- Housing between a diesel engine and an alternator's frame, with the alternator's fan inside it.
- Datum: shaft axis and the engine's housing face; distances run to the rear.
- Engine: SAE J617 No. 2, spigot 447.6 × 5 mm, twelve 11 mm holes on 466.7 mm, the first 15° from vertical.
- Frame: face at 177 mm, 510 mm across, bore 436 mm, eight M12 threads on 462 mm starting at 22.5°.
- Fan: 404 mm in diameter, blades from 102 to 155 mm. It goes in from the engine end and draws air from the frame through its 224 mm eye.
- About 0.3 m³/s must leave sideways, behind guards that a finger can't pass.
- The set's bed lies 270 mm below the axis.
- Carries 530 N m, and the 385 kg machine until its feet are bolted down.
- Outdoors; 1,200 a year.

Two machined joints, a fan chamber and large side openings in one stiff piece call for a casting. Cast iron is cored to 8 mm walls, with 10 mm behind the engine flange. Both ends are then turned.

The mouth is 434 mm, so the 404 mm fan passes it. Behind the blades a shroud narrows to 340 mm at 161 mm, 6 mm clear of the blades' rear edges. The same wall seats the eight M12 screws, with 16 mm of iron under their washers. A 435.9 mm register, 4 mm long, centres the frame.

The sides are flat and 520 mm apart, so that plain flat guards can close them. Each side has two outlets of 112 × 163 mm. Together the four open 0.073 m², which gives about 4 m/s. The 20 mm bar between each pair ties the flange to the neck. Corners beside the outlets are left thick for the guards' M5 threads. With the chamber's corners 185 mm above and below the axis, the 12 mm threads would break into it in their last millimetre, and so would the drill holes beyond them. The corners therefore lie at 178 mm, which leaves 4 mm of iron there, enough for a core that shifts a little. Top and bottom are crowned to 260 mm, which leaves 10 mm above the bed. An 8 mm hole through the bottom wall drains the chamber at its lowest point. Without it, rain that blows in through the guards could stand 35 mm deep before it ran over the mouth's edge into the engine's housing.

The part in build123d (millimetres):

```python
"""Adaptor."""

from math import radians, sin, tan
from build123d import *

SHAFT_HEIGHT = 270
CAST_FILLET = 4
MACHINED_EDGE = 0.5
CLEAR = {3: 3.4, 4: 4.5, 5: 5.5, 6: 6.6, 8: 9, 10: 11, 12: 13.5, 16: 16.5}
PITCH = {3: 0.5, 4: 0.7, 5: 0.8, 6: 1, 8: 1.25, 10: 1.5, 16: 2}
SAE_SPIGOT_D, SAE_SPIGOT_L, SAE_PCD, SAE_HOLES, SAE_HOLE_D = 447.6, 5, 466.7, 12, 11
FLANGE_D, ADAPTOR_BORE = 498, 434
ADAPTOR_W, ADAPTOR_CROWN_Z, ADAPTOR_SIDE_Z, ADAPTOR_SHOULDER = 520, 260, 201, (238, 203)
ADAPTOR_FRONT_X, ADAPTOR_BACK_X = 5, 158
ADAPTOR_WALL, ADAPTOR_FRONT_WALL = 8, 10
CHAMBER_SIDE_Z = 178  # leaves 4 mm of iron between the chamber and the guard screws' drill holes
DRAIN_D = 8
SHROUD_X, SHROUD_BORE, NECK_BORE = 161, 340, 420
OUTLET_SIZE, OUTLET_R, OUTLET_BAR_W = (112, 163), 6, 20
GUARD_TAP_DEPTH = 12
ADAPTOR_PCD, ADAPTOR_BOLT_COUNT, REGISTER_L, REGISTER_PLAY = 462, 8, 4, 0.1
GUARD_X = 80
GUARD_SCREW_GRID = (110, 378)
GUARD_T = 2
HEX_Y = 255
RING_X = 177
RING_BORE = 436


def point(x, y, z):
    """A point of the product, with z counted from the axis."""
    return Vector(x, y, SHAFT_HEIGHT + z)


def place(x, y, z, up=(0, 0, 1), along=(1, 0, 0)):
    return Location(Plane(point(x, y, z), x_dir=along, z_dir=up))


def axial(x, angle=0):
    """On the axis at station x, with z to the rear."""
    return place(x, 0, 0, (1, 0, 0), (0, 1, 0)) * Rot(0, 0, angle)


def flank(side, x, y, z):
    """On an upright side (-1 near, 1 far), with z outward and y upward."""
    return place(x, side * y, z, (0, side, 0), (-side, 0, 0))


def polar(r, angle):
    return Rot(0, 0, angle) * Pos(r, 0)


def circle_of(base, pcd, count, start=0):
    return [base * polar(pcd / 2, start + 360 * k / count) for k in range(count)]


def corners_of(base, grid):
    return [base * Pos(i * grid[0] / 2, j * grid[1] / 2) for i in (-1, 1) for j in (-1, 1)]


def raised(places, by):
    return [p * Pos(0, 0, by) for p in places]


def flipped(places):
    return [p * Rot(180, 0, 0) for p in places]


def seen_from(base, places):
    """The places in the coordinates of a piece that stands at base."""
    return [base.inverse() * p for p in places]


SIDES = (-1, 1)
GUARDS = [flank(s, GUARD_X, ADAPTOR_W / 2, 0) for s in SIDES]
OUTLETS = [guard * Pos(0, s * (OUTLET_SIZE[1] + OUTLET_BAR_W) / 2) for guard in GUARDS for s in SIDES]
ADAPTOR_BOLTS = flipped(circle_of(axial(SHROUD_X), ADAPTOR_PCD, ADAPTOR_BOLT_COUNT, 180 / ADAPTOR_BOLT_COUNT))
GUARD_SCREWS = raised([p for guard in GUARDS for p in corners_of(guard, GUARD_SCREW_GRID)], GUARD_T)


def outline(corners):
    """A face through corners (x, y) or (x, y, radius)."""
    spots, stops, edges = [Vector(c[0], c[1]) for c in corners], [], []
    for k, (corner, spot) in enumerate(zip(corners, spots)):
        if len(corner) == 2:
            stops.append((spot, spot))
            continue
        back, on = (spots[k - 1] - spot).normalized(), (spots[(k + 1) % len(spots)] - spot).normalized()
        half, r = radians(back.get_angle(on)) / 2, corner[2]
        stops.append((spot + back * (r / tan(half)), spot + on * (r / tan(half))))
        edges.append(Edge.make_three_point_arc(stops[-1][0], spot + (back + on).normalized() * (r / sin(half) - r), stops[-1][1]))
    edges += [Edge.make_line(stops[k - 1][1], stop[0]) for k, stop in enumerate(stops) if (stop[0] - stops[k - 1][1]).length > 1e-6]
    face = Face(Wire(edges))
    return face if face.normal_at().Z > 0 else -face


def turned(profile, mode=Mode.ADD):
    """Revolves corners (r, z) or (r, z, radius) about z."""
    revolve(Plane.XZ * outline(profile), Axis.Z, mode=mode)


def drill(places, d, depth):
    """Holes that go down from each place."""
    with Locations(*places):
        Cylinder(d / 2, depth, align=(Align.CENTER, Align.CENTER, Align.MAX), mode=Mode.SUBTRACT)


def tap_blind(places, d, depth):
    drill(places, d, depth)
    drill(places, round(d - PITCH[d], 1), depth + 3 * PITCH[d])


def adaptor_section():
    """Flat sides, and a crowned top and bottom that ease out at the shoulders."""
    side, shoulder = (ADAPTOR_W / 2, ADAPTOR_SIDE_Z), ADAPTOR_SHOULDER
    with BuildSketch() as section:
        with BuildLine():
            Polyline((side[0], 0), side, shoulder)
            ThreePointArc(shoulder, (0, ADAPTOR_CROWN_Z), (-shoulder[0], shoulder[1]))
            Polyline((-shoulder[0], shoulder[1]), (-side[0], side[1]), (-side[0], 0))
            mirror(about=Plane.XZ)
        make_face()
        fillet([v for v in section.vertices() if abs(abs(v.X) - shoulder[0]) < 0.01], 40)
    return section.sketch


def fan_chamber():
    """The cored room inside the adaptor; it leaves iron in the corners for the guard screws."""
    front, back = MOUTH_END_X, ADAPTOR_BACK_X - ADAPTOR_WALL
    corner = (ADAPTOR_W / 2 - ADAPTOR_WALL, CHAMBER_SIDE_Z)
    with BuildPart() as room:
        with BuildSketch(Plane.XY.offset(front)) as section:
            with BuildLine():
                for s in SIDES:
                    ThreePointArc((corner[0], s * corner[1]), (0, s * (ADAPTOR_CROWN_Z - ADAPTOR_WALL)), (-corner[0], s * corner[1]))
                    Line((s * corner[0], corner[1]), (s * corner[0], -corner[1]))
            make_face()
            fillet(section.vertices(), ADAPTOR_WALL)
        extrude(amount=back - front)
        fillet(room.edges().filter_by(Plane.XY), CAST_FILLET)
    return room.part


SPIGOT_R, REGISTER_R, ADAPTOR_END_X = SAE_SPIGOT_D / 2, (RING_BORE - REGISTER_PLAY) / 2, RING_X + REGISTER_L
ADAPTOR_NOSE = [(SPIGOT_R - 1, -SAE_SPIGOT_L), (SPIGOT_R, 1 - SAE_SPIGOT_L), (SPIGOT_R, 0), (FLANGE_D / 2 - 1, 0), (FLANGE_D / 2, 1), (FLANGE_D / 2, ADAPTOR_FRONT_X)]
MOUTH_R, MOUTH_END_X = ADAPTOR_BORE / 2, ADAPTOR_FRONT_X + ADAPTOR_FRONT_WALL
ADAPTOR_MOUTH = [(MOUTH_R + MACHINED_EDGE, -SAE_SPIGOT_L), (MOUTH_R, MACHINED_EDGE - SAE_SPIGOT_L), (MOUTH_R, MOUTH_END_X - MACHINED_EDGE), (MOUTH_R + MACHINED_EDGE, MOUTH_END_X)]
ADAPTOR_NECK = [(HEX_Y, ADAPTOR_BACK_X), (HEX_Y, RING_X - MACHINED_EDGE), (HEX_Y - MACHINED_EDGE, RING_X),
                (REGISTER_R, RING_X), (REGISTER_R, ADAPTOR_END_X - 1), (REGISTER_R - 1, ADAPTOR_END_X)]
ADAPTOR_THROAT = [(HEX_Y - ADAPTOR_WALL, GUARD_X), (HEX_Y - ADAPTOR_WALL, SHROUD_X - 2), (HEX_Y - ADAPTOR_WALL - 2, SHROUD_X), (SHROUD_BORE / 2, SHROUD_X), (SHROUD_BORE / 2, SHROUD_X + ADAPTOR_WALL),
                  (NECK_BORE / 2, SHROUD_X + ADAPTOR_WALL, CAST_FILLET), (NECK_BORE / 2, ADAPTOR_END_X)]

with BuildPart() as part:
    extrude(Plane.XY.offset(ADAPTOR_FRONT_X) * adaptor_section(), ADAPTOR_BACK_X - ADAPTOR_FRONT_X)
    chamfer([*part.edges().filter_by(Plane.XY), *part.faces().filter_by(Axis.X).edges().filter_by(Axis.Z)], MACHINED_EDGE)
    turned([(0, -SAE_SPIGOT_L), *ADAPTOR_NOSE, (0, ADAPTOR_FRONT_X)])
    turned([(0, ADAPTOR_BACK_X), *ADAPTOR_NECK, (0, ADAPTOR_END_X)])
    add(fan_chamber(), mode=Mode.SUBTRACT)
    turned([(0, -SAE_SPIGOT_L), *ADAPTOR_MOUTH, (MOUTH_R, GUARD_X), *ADAPTOR_THROAT, (0, ADAPTOR_END_X)], Mode.SUBTRACT)
    # Two air outlets a side; the bar between them ties the flange to the neck
    with BuildSketch(*seen_from(axial(0), OUTLETS)):
        RectangleRounded(*OUTLET_SIZE, OUTLET_R)
    extrude(amount=-2 * ADAPTOR_WALL, mode=Mode.SUBTRACT)
    flats = part.faces().sort_by(Axis.X)
    chamfer([e for flat in (flats[0], flats[-1]) for outlet in flat.inner_wires() for e in outlet.edges()], MACHINED_EDGE)
    with Locations(*flipped(circle_of(Pos(), SAE_PCD, SAE_HOLES, 180 / SAE_HOLES))):
        CounterSinkHole(SAE_HOLE_D / 2, SAE_HOLE_D / 2 + MACHINED_EDGE, MOUTH_END_X, 90)
    drill(seen_from(axial(0), ADAPTOR_BOLTS), CLEAR[12], RING_X - SHROUD_X)
    tap_blind(seen_from(axial(0), GUARD_SCREWS), 5, GUARD_T + GUARD_TAP_DEPTH)
    # A drain for rain, through the bottom wall at the chamber's lowest point
    drill(seen_from(axial(0), [place(GUARD_X, 0, 2 * ADAPTOR_WALL - ADAPTOR_CROWN_Z)]), DRAIN_D, 3 * ADAPTOR_WALL)

result = part.part
```
